After each squeeze of a caulking gun, a spring must draw the drive plate back along the rod and swing the trigger open. Its pull has to lie on the rod's axis, or the plate tilts and jams.

Distances run rearward from the plate's rear face at rest.
- The first turn is held on the plate by a forked leaf 1 mm thick.
- The other end anchors in a frame slot 17.6 mm wide, from 12.2 to 13.9 mm, behind a mouth 14.4 mm wide.
- A tube 10.5 mm across, round the rod, lies inside the spring.
- The plate moves 8.1 mm forward at the rod's axis.
- Pull: at least 5 N at rest and at most 40 N at full stroke.
- About 11,700 strokes; 100,000 springs a year.

There is hardly 14 mm of length for an 8 mm stroke, so an extension spring wound turn on turn fits best: it starts short and already has tension.

I use 1.4 mm spring wire at 12.4 mm mean diameter. That leaves 0.25 mm a side over the tube and 0.3 mm in the slot's mouth. The coil has about six close turns and gains 2.7 N/mm. With 10 N of initial tension it reaches about 10 + 2.7 × 8 = 32 N.

Hooks would take length and pull off the axis. Instead the first turn is flat, and the wire then steps back 2.4 mm to pass the clip's leaf. The last turn widens to 17 mm outside and drops into the slot.

The free coil is 0.6 mm shorter than its place. The close turns stay shut below 10 N, so only the step and the end turns flex to make this up, and the coil pulls at rest with an estimated 5 to 7 N. The wire former must hold the initial tension.

The part in FreeCAD (millimetres):

```python
"""Drive coil. Along z from the plate: a flat first turn, a step past the clip, the close turns, and the wider turn that anchors it."""

import FreeCAD as App
import Part
from FreeCAD import Vector
from math import cos, radians, sin


def polar(start, length, angle):
    """The (x, y) that lies length from start, at angle from +x toward +y."""
    return start[0] + length * cos(radians(angle)), start[1] + length * sin(radians(angle))


COIL_WIRE, COIL_R, COIL_TURNS = 1.4, 6.2, 6
COIL_PITCH = COIL_WIRE
COIL_ANCHOR_R = 7.8
COIL_START = -120
CLIP_T = 1
COIL = [(240, COIL_R, 0), (120, COIL_R, 3 * (COIL_PITCH + CLIP_T)), (360 * COIL_TURNS + 30, COIL_R, COIL_PITCH),
        (180, (COIL_R + COIL_ANCHOR_R) / 2, COIL_PITCH), (200, COIL_ANCHOR_R, 0)]  # degrees, radius, pitch

turned, step = COIL_START, 10
points = [Vector(*polar((0, 0), COIL_R, turned), COIL_WIRE / 2)]
for angle, radius, pitch in COIL:
    centre = polar(points[-1], -radius, turned)
    for _ in range(angle // step):
        turned += step
        points.append(Vector(*polar(centre, radius, turned), points[-1].z + pitch * step / 360))

spline = Part.BSplineCurve()
spline.interpolate(points)
path = spline.toShape()
wire = Part.Wire([path])
profile = Part.Wire([Part.makeCircle(COIL_WIRE / 2, points[0], path.tangentAt(path.FirstParameter))])
coil = wire.makePipeShell([profile], True, True)

result = coil
Part.show(result)
```
